In a robot's two largest joints this piece closes the motor and carries what sits behind it, so 120 are needed a year. The motor housing is Ø158, bored Ø132.06, and its end face is z = 0. Six M6 bolts on Ø146, the first at 30°, pass through from behind. A 55 × 72 × 9 bearing starts at z = -2. Its outer ring must slide under a wave washer that pushes with 275 N when 1.5 mm high. Behind sit a Ø106 brake of 10 N m, with three M4 screws on Ø96, the first at 0°, and four spacers with 8 mm M4 studs on Ø116 at 60°, 120°, 240° and 300°. Three 4.2 mm motor wires, 8 mm apart, at 180° and a thin sensor lead at -16.2° come out past the brake. A cable clip needs an M3 thread in the rim at 82°.

The bearing stack sets the thickness: 9 mm of bearing, 1.5 mm of washer and a 2.5 mm lip make 13 mm. Of that, 2 mm form a pilot in the motor housing's bore, which lines the bearing up with the motor, and 11 mm are flange.

I turn it from 6061-T6 bar so that pilot and bearing seat come from one setting, then drill it. The seat is Ø72.02, a sliding fit, so the washer can preload the bearing.

The brake's 10 N m puts only 10 / (3 × 0.048) = 69 N on each screw, so M4 threads cut straight into the aluminium will do. The wire holes are Ø5.2, which leaves room for an insulating bush, and lie at 58 mm radius. That keeps their edges 2.4 mm outside the brake. The 11 mm rim is thick enough for the clip's radial M3 thread.

CAD program (FreeCAD, mm):

```python
"""Large rear plate. The motor housing's end face, z = 0 in the brief, lies at z = 164 here."""

import math
import FreeCAD as App
import Part
from FreeCAD import Vector

SLIP = 0.04
SEAT_PLAY = 0.02
SEAL_SHOULDER, BEARING_LIP = 3, 1.5  # SEAL_SHOULDER: from the shaft seal to the front bearing
CLIP_T = 1
CLIP_ASIDE = 4
CLIP_SCREW = (3, 6)
TIE_BOLTS = 6
BRAKE_SCREWS = 3
TIE_ANGLE = 30
SPACER_ANGLES = (60, 120, 240, 300)
PITCH = {2.5: 0.45, 3: 0.5, 4: 0.7, 5: 0.8, 6: 1, 8: 1.25, 10: 1.5, 14: 2}
CLEARANCE = {3: 3.4, 4: 4.5, 5: 5.5, 6: 6.6, 8: 9, 10: 11, 14: 15.5}

motor_plug_pitch, brake_plug_pitch = 8, 1.25
loop = 16
lead_angle = 15
gear_end = 82
motor_d, stator_d = 158, 132
stack, end_turns = 40, 8
tie_pcd, tie_bolt, rear_t = 146, (6, 110), 13
shaft_seal, front_bearing, rear_bearing = (58, 72, 7), (60, 78, 10), (55, 72, 9)
spring_gap = 1.5
brake_pcd, brake_screw = 96, (4, 35)
phase_wire, lead_r = 4.2, 58
plate_screw, spacer_pcd = (4, 12), 116

# The places along the axis follow from the lengths of the parts.
seal_z = gear_end + 0.5
seal_end = seal_z + shaft_seal[2]
bearing_z = seal_end + SEAL_SHOULDER
bearing_end = bearing_z + front_bearing[2]
winding_z = bearing_end + BEARING_LIP + 1
stack_z = winding_z + end_turns
winding_end = stack_z + stack + end_turns
rear_z = winding_end + 1
motor_end = rear_z + 2
rear_end = rear_z + rear_t


def polar(r, angle):
    return r * math.cos(math.radians(angle)), r * math.sin(math.radians(angle))


def chamfered(profile):
    """The corners of a turned section (diameter, z); a third number is a chamfer on that corner."""
    corners = []
    for before, (d, z, *chamfer_size), after in zip(profile[-1:] + profile[:-1], profile, profile[1:] + profile[:1]):
        for other in (before, after) if chamfer_size else ():
            step = chamfer_size[0] / math.hypot((other[0] - d) / 2, other[1] - z)
            corners.append((d + (other[0] - d) * step, z + (other[1] - z) * step))
        if not chamfer_size:
            corners.append((d, z))
    return corners


def turned(profile):
    points = [Vector(d / 2, 0, z) for d, z in chamfered(profile)]
    section = Part.Face(Part.makePolygon(points + points[:1]))
    return section.revolve(Vector(0, 0, 0), Vector(0, 0, 1), 360)


def radial(d, z, angle):
    """A place on a round face, with its +z pointing outward."""
    turn = App.Rotation(Vector(0, 0, 1), angle) * App.Rotation(Vector(0, 1, 0), 90)
    return App.Placement(Vector(*polar(d / 2, angle), z), turn)


def circle_of(pcd, count, z, start=0):
    """Places on a bolt circle."""
    return [Vector(*polar(pcd / 2, start + 360 * k / count), z) for k in range(count)]


def tap_depths(m, engaged):
    """Depth of the thread and of its drilled hole for a screw that goes in so far."""
    thread = math.ceil(2 * (engaged + 1.6 * PITCH[m])) / 2
    return thread, thread + math.ceil(4 * PITCH[m]) / 2


def tap_drill(m):
    return round(m - PITCH[m] + 0.001, 1)


def tapped(m, engaged):
    thread, hole = tap_depths(m, engaged)
    drill = tap_drill(m)
    tip = 0.3 * drill
    return Part.makeCylinder(m / 2, thread + 1, Vector(0, 0, -thread)).multiFuse([
        Part.makeCylinder(drill / 2, hole, Vector(0, 0, -hole)),
        Part.makeCone(0, drill / 2, tip, Vector(0, 0, -hole - tip)),
    ])


def through(d, depth, places):
    return [Part.makeCylinder(d / 2, depth + 1, place - Vector(0, 0, depth + 0.5)) for place in places]


def rear_plate_profile():
    pilot, bearing = stator_d + 0.06 - SLIP, rear_bearing[1] + SEAT_PLAY  # the outer ring slides, pushed by the wave washer
    floor, lip = rear_z + rear_bearing[2] + spring_gap, rear_bearing[1] - 6
    return [(bearing, rear_z, 0.5), (pilot, rear_z, 0.5), (pilot, motor_end), (motor_d, motor_end, 0.3), (motor_d, rear_end, 0.3),
            (lip, rear_end, 0.3), (lip, floor), (bearing, floor)]


def spacer_places(z):
    return [Vector(*polar(spacer_pcd / 2, angle), z) for angle in SPACER_ANGLES]


def lead_places():
    """Where the three phase wires, and last the winding sensor's lead, pass the rear plate."""
    phases = [Vector(-lead_r, k * max(phase_wire + 2.4, motor_plug_pitch), rear_end) for k in (1, 0, -1)]
    turn = App.Rotation(Vector(0, 0, 1), -lead_angle)
    return [*phases, turn.multVec(Vector(lead_r, -brake_plug_pitch, rear_end))]


def clip_hole():
    """The radial hole in the rear plate's rim, so far round that the clip's loop lies in front of the branch."""
    clip_aside = loop / 2 + CLIP_ASIDE
    angle = 90 - round(math.degrees(math.atan2(clip_aside, (motor_d + loop) / 2)))
    return radial(motor_d, (motor_end + rear_end) / 2, angle)


holes = [
    *through(CLEARANCE[tie_bolt[0]], rear_t, circle_of(tie_pcd, TIE_BOLTS, rear_end, TIE_ANGLE)),
    *through(plate_screw[0], rear_t, spacer_places(rear_end)),
    *through(brake_screw[0], rear_t, circle_of(brake_pcd, BRAKE_SCREWS, rear_end)),
    *through(phase_wire + 1, rear_t, lead_places()),
    tapped(CLIP_SCREW[0], CLIP_SCREW[1] - CLIP_T).transformed(clip_hole().toMatrix()),
]

part = turned(rear_plate_profile())
for hole in holes:
    part = part.cut(hole)

result = part
Part.show(result)
```
